- Hot plate that keeps a full glass decanter warm on a coffee brewer.
- Datum: plate axis, z 0 at the top of the panel it stands on.
- Panel opening: 120 mm, with a dam 2 mm high around it whose foot is 130 mm across.
- Heater: a ring of 6.35 mm tube, 72 mm across its centre line, top at z 2. It must touch the plate.
- An M6 stud at the centre pulls the plate down.
- Decanter: flat foot about 80 mm across; the glass then widens at about 45°.
- The next plate's axis is 167 mm away.
- Load 25 N; heater at up to 180 °C; spilled coffee and scouring.
- 12,000 a year.

A flat floor has to touch both the heater below and the glass above, so its underside lies at z 2 and it stays flat over 106 mm, enough for an 80 mm foot set down off centre.

From there the wall rises to a rounded crest about 8 mm above the floor, which keeps small spills on the plate. It then slopes down outside the dam to a narrow flat foot 149 mm across. Coffee that runs over the crest therefore lands on the panel outside the dam. The neighbouring plate stays 18 mm away.

The plate is 0.8 mm DC01, a drawing steel that takes the weld stud and, ordered as the enamelling grade DC01EK, the enamel. It is blanked and formed, the stud is welded on, and the enamel follows at about 0.12 mm. Enamel stands 180 °C and scouring. All walls slope and all bends are rounded, which suits both the press and the coating.

The part in CadQuery (millimetres):

```python
"""Warmer plate."""

import math
import cadquery as cq

T = 0.8  # DC01 steel sheet, before enamel
PLATE_UNDER = 2
PLATE = [(0, PLATE_UNDER), (54.5, PLATE_UNDER, 2), (60.5, 12, 2.5), (72, 0, 2), (74.5, 0)]


def outline(points):
    """A closed XZ profile through the corners (u, v, radius), from a sharp first corner."""
    profile = cq.Workplane("XZ").moveTo(*points[0][:2])
    for k, (u, v, r) in enumerate(points[1:], 1):
        if not r:
            profile = profile.lineTo(u, v)
            continue
        p = cq.Vector(u, v)
        a = (cq.Vector(*points[k - 1][:2]) - p).normalized()
        b = (cq.Vector(*points[(k + 1) % len(points)][:2]) - p).normalized()
        half = a.getAngle(b) / 2
        start = p + a * (r / math.tan(half))
        middle = p + (a + b).normalized() * (r * (1 / math.sin(half) - 1))
        end = p + b * (r / math.tan(half))
        profile = profile.lineTo(start.x, start.y).threePointArc(
            (middle.x, middle.y), (end.x, end.y)
        )
    return profile.close()


def section(points, t=T):
    """Both skins of a wall that lies left of the points; a third number is a corner's inner radius."""
    ways = [
        (cq.Vector(*b[:2]) - cq.Vector(*a[:2])).normalized()
        for a, b in zip(points, points[1:])
    ]
    near, far = [(*points[0][:2], 0)], []
    far.append((points[0][0] - ways[0].y * t, points[0][1] + ways[0].x * t, 0))
    for (u, v, inner), a, b in zip(points[1:-1], ways, ways[1:]):
        s = t / (1 + a.dot(b))
        left = a.cross(b).z > 0
        near.append((u, v, inner + t * left))
        far.append((u - (a.y + b.y) * s, v + (a.x + b.x) * s, inner + t * (not left)))
    near.append((*points[-1][:2], 0))
    far.append((points[-1][0] - ways[-1].y * t, points[-1][1] + ways[-1].x * t, 0))
    return near + far[::-1]


result = outline(section(PLATE)).revolve(360, (0, 0, 0), (0, 1, 0))
```
